This part is the body of a fanless 100 W heater on a damp electrical cabinet's floor. Millimetres from its lower front left corner: x along, y back, z up.

- Hot tube at x 3 to 188, y 12.3 to 20.3, z 11 to 53; air rises past it.
- Two fixed No. 8 floor screws, 101.6 apart, driven from above by a 6.35 shank.
- End bracket against a face at y 1: 3.2 rivets at x 172.6, z 8.75 and 54.75; its web starts at x 178.2.
- Thermostat hanging 23 below a face at z 91, all at y 26: M3 screw at x 114.2, 2.8 x 1.2 tang at x 92.7, shaft group 11.8 across tilted in from front at x 102.2.
- Snap-in cord bush at x 164.7, y 26: double-D hole 11.1 x 9.9, 30 N pull.
- 45 deep and 260 g at most; 3,000 a year.

One 1.0 mm galvanised sheet is turret-punched and bent four times into bottom, front, top, riser and shelf. That needs no dedicated die at 3,000 a year, and zinc resists the damp.

A cord pull bends the front at its lowest slot row, where 177.8 - 8 x 12.9 = 74.6 mm of metal remains. The stress is 30 x 82 / (74.6 x 1² / 6) = about 200 MPa, to be tested. The part weighs 26 cm³ x 7.85 = about 205 g; 1.5 mm sheet would pass 260 g.

One 12.9 x 6.5 mm tool cuts all 89 vents. Sliding the guard along its two keyholes brings each floor screw under the end of a top slot, which passes the screwdriver in front of the tube. The shelf's edge, at y 11.7, stays 0.6 mm behind the shank.

The shelf's window is 15 mm front to back and 12 mm wide, because the shaft tilts in from the front.

The model, in CadQuery:

```python
"""Guard. One sheet: bottom with two keyholes, front, top, riser and shelf."""

import math

import cadquery as cq

LENGTH, DEPTH, HEIGHT, FRONT, SHEET = 177.8, 39.7, 92, 63.5, 1
SHELF, MIDDLE = 28, FRONT / 2
BOTTOM = 31.8  # the bottom is as deep as the bracket
SLOT, PITCH = (12.9, 6.5), 19.05  # passes a 1/4 inch screwdriver
FRONT_ROWS, TOP_ROWS, TOP_Y, RISER_ROWS, RISER_Z = 14.4, 11.9, 7.9, 11.4, 72.6
SHELF_X, SHELF_Y = 16.7, (16.5, 31.7)
MOUNT_CENTRES, MOUNT_Y, KEYHOLE_D, KEYHOLE_W = 101.6, 9.5, 9.5, 4.5  # for No. 8 screws
KEYHOLE_RUN = cq.Vector(6.35, TOP_Y - MOUNT_Y)  # brings each screw plumb under a top slot
SHAFT_X, SHAFT_Y, SCREW_HOLE = 102.2, 26, 3.4
WINDOW, WINDOW_Y = (15, 12), 27  # the thermostat's shaft swings up through it
CORD_X, CORD_HOLE, CORD_FLATS = 164.7, 11.1, 9.9  # 7/16 inch double-D strain-relief hole
RIVET_X, RIVET_CENTRES, RIVET_HOLE = 172.6, 46, 3.3
TIP_AT = 12
TANG_AT = 21.5
STACK_X = SHAFT_X + TIP_AT


def row(x, across, count):
    return [(x + i * PITCH, across) for i in range(count)]


FRONT_SLOTS = [row(PITCH * (1 + i % 2 / 2), MIDDLE + (i - 1.5) * FRONT_ROWS, 8) for i in range(4)]
TOP_SLOTS = [row(PITCH * (1 + i % 2) / 2, TOP_Y + i * TOP_ROWS, 9 - i % 2) for i in range(3)]
RISER_SLOTS = [row(PITCH * (1 - i / 2), RISER_Z + i * RISER_ROWS, 8 + i) for i in range(2)]
SHELF_SLOTS = [row(SHELF_X, SHELF_Y[0], 8), row(SHELF_X, SHELF_Y[1], 4), row(SHELF_X + 6 * PITCH, SHELF_Y[1], 2)]
KEYHOLES = [((LENGTH + side * MOUNT_CENTRES) / 2, MOUNT_Y) for side in (-1, 1)]
RIVETS = [(RIVET_X, MIDDLE + side * RIVET_CENTRES / 2) for side in (1, -1)]
SHELF_HOLES = [(STACK_X, SHAFT_Y), (STACK_X - TANG_AT, SHAFT_Y)]


def double_d(d, flats):
    return cq.Sketch().circle(d / 2).rect(flats, 2 * d, mode="i")


cord_hole = double_d(CORD_HOLE, CORD_FLATS)

# corners of the bent sheet, as (y, z)
outside = [(0, 0), (0, FRONT), (DEPTH, FRONT - SHEET), (DEPTH, HEIGHT)]
inside = [(SHEET, SHEET), (SHEET, FRONT - SHEET), (DEPTH - SHEET, FRONT), (DEPTH - SHEET, HEIGHT - SHEET)]

guard = (
    cq.Workplane("YZ")
    .polyline([
        (BOTTOM, 0), outside[0], outside[1], inside[2], inside[3], (DEPTH - SHELF, HEIGHT - SHEET),
        (DEPTH - SHELF, HEIGHT), outside[3], outside[2], inside[1], inside[0], (BOTTOM, SHEET),
    ])
    .close()
    .extrude(LENGTH)
)
for corners, radius in ((inside, SHEET), (outside, 2 * SHEET)):
    middles = [cq.Vector(LENGTH / 2, y, z) for y, z in corners]
    guard = (
        guard.edges("|X")
        .filter(lambda e: any((e.Center() - p).Length < 0.01 for p in middles))
        .fillet(radius)
    )

for plane, offset, rows in (("XZ", 0, FRONT_SLOTS), ("XY", FRONT, TOP_SLOTS),
                            ("XZ", SHEET - DEPTH, RISER_SLOTS), ("XY", HEIGHT, SHELF_SLOTS)):
    slots = cq.Workplane(plane).workplane(offset=offset).pushPoints(sum(rows, [])).slot2D(*SLOT).extrude(-SHEET)
    guard = guard.cut(slots)

rivet_holes = cq.Workplane("XZ").pushPoints(RIVETS).circle(RIVET_HOLE / 2).extrude(-SHEET)

shelf = cq.Workplane("XY", origin=(0, 0, HEIGHT))
screw_holes = shelf.pushPoints(SHELF_HOLES).circle(SCREW_HOLE / 2).extrude(-SHEET)
guard = guard.cut(rivet_holes).cut(screw_holes)

window = (
    cq.Workplane("XY", origin=(0, 0, HEIGHT))
    .pushPoints([(SHAFT_X, WINDOW_Y)])
    .slot2D(*WINDOW, angle=90)
    .extrude(-SHEET)
)
cord = (
    cq.Workplane("XY", origin=(CORD_X, SHAFT_Y, HEIGHT))
    .placeSketch(cord_hole)
    .extrude(-SHEET)
)
guard = guard.cut(window).cut(cord)

keyhole_heads = (
    cq.Workplane("XY", origin=(0, 0, SHEET))
    .pushPoints(KEYHOLES)
    .circle(KEYHOLE_D / 2)
    .extrude(-SHEET)
)
keyhole_slots = (
    cq.Workplane("XY", origin=(0, 0, SHEET))
    .pushPoints([(x + KEYHOLE_RUN.x / 2, y + KEYHOLE_RUN.y / 2) for x, y in KEYHOLES])
    .slot2D(KEYHOLE_RUN.Length + KEYHOLE_W, KEYHOLE_W, math.degrees(math.atan2(KEYHOLE_RUN.y, KEYHOLE_RUN.x)))
    .extrude(-SHEET)
)
guard = guard.cut(keyhole_heads).cut(keyhole_slots)

result = guard
```
